This is the on-off key in the rear shell of a ball-shaped robot, 48 mm in radius. It moves along the robot's fore-and-aft axis, on a line 15.5 mm to one side of the ball's centre and 13.2 mm above it. The shell gives it a round-ended guide, 8.4 × 5.4 mm at its inner end and widening outward by 0.7° a side; that inner end lies 37.7 mm behind the centre. In line with it, a switch on a circuit board has its plunger's tip at 34.2 mm and needs 1.6 N over 0.25 mm. The robot rolls about on the floor and travels in a tight parcel, and neither may switch it on. The key goes into the shell before the board does, and 200,000 are needed a year.

The key must reach the switch, stay in the shell and ignore anything flatter than a fingertip. I mould it in ABS, parted and gated on its flange, out of sight.

The body is a round-ended bar of 8 × 5 mm, 0.2 mm clear of the guide, and its shape stops it turning. Its face follows a ball of 47.8 mm radius, 0.2 mm below the shell, so a floor or a box wall bears on the shell instead.

A flange 1.2 mm thick and as much wider all round lies behind the guide and keeps the key from falling out; the switch keeps it from falling in. A 0.6 × 3 mm stem ends 0.4 mm short of the plunger, so tolerances don't hold the switch down. The full stroke is 0.65 mm. The body is hollowed to a 1.2 mm face with a web across the middle, in line with the stem. The web is 0.6 mm thick and drafts to 0.7 mm at the face, where about 60% of the face's thickness, 0.7 mm, is the limit. A web of 1.4 mm would draft to 1.5 mm, over twice that, and the face would sink along it. The stem is as thin as the web, because a thicker one would trap the core.

CAD program (build123d, mm):

```python
"""Power key. Along Z from the face of its flange; the stem presses the switch. Its face is sunk under the ball's, so that a roll over the floor doesn't work it."""

from build123d import *

BALL_R = 48
BALL_Z = 41.5
DRAFT = 0.7
KEY_SIZE, KEY_X, KEY_Z, KEY_SEAT_Y, KEY_SUNK = (8, 5), 15.5, 54.7, 37.7, 0.2
KEY_FLANGE = 1.2
KEY_WEB = 0.6  # thin, so that the face doesn't sink along it; the stem is no thicker, so that the core comes out
KEY_GAP = 0.4
SWITCH_TIP = 34.2


def dome(radius):
    """A ball about the key's own origin."""
    return Solid.make_sphere(radius, Plane.XZ.rotated((0, 90, 0)))


def key_face(less):
    """The ball that the key's face lies on, in the key's own frame."""
    return dome(BALL_R - KEY_SUNK - less).translate((KEY_X, BALL_Z - KEY_Z, -KEY_SEAT_Y))


length, width = KEY_SIZE
with BuildPart() as hollow:
    with BuildSketch(Plane.XY.offset(-KEY_FLANGE)):
        SlotOverall(length - 2, width - 2)
        Rectangle(KEY_WEB, width, mode=Mode.SUBTRACT)
    extrude(amount=10, taper=DRAFT)
    add(key_face(KEY_FLANGE), mode=Mode.INTERSECT)
with BuildPart() as key:
    with BuildSketch():
        SlotOverall(length, width)
    extrude(amount=10, taper=DRAFT)
    add(key_face(0), mode=Mode.INTERSECT)
    with BuildSketch():
        SlotOverall(length + 2 * KEY_FLANGE, width + 2 * KEY_FLANGE)
    extrude(amount=-KEY_FLANGE)
    add(hollow.part, mode=Mode.SUBTRACT)
    with BuildSketch(Plane.XY.offset(-KEY_FLANGE)):
        Rectangle(KEY_WEB, width - 2)
    extrude(amount=SWITCH_TIP + KEY_GAP - KEY_SEAT_Y + KEY_FLANGE)

result = key.part
```
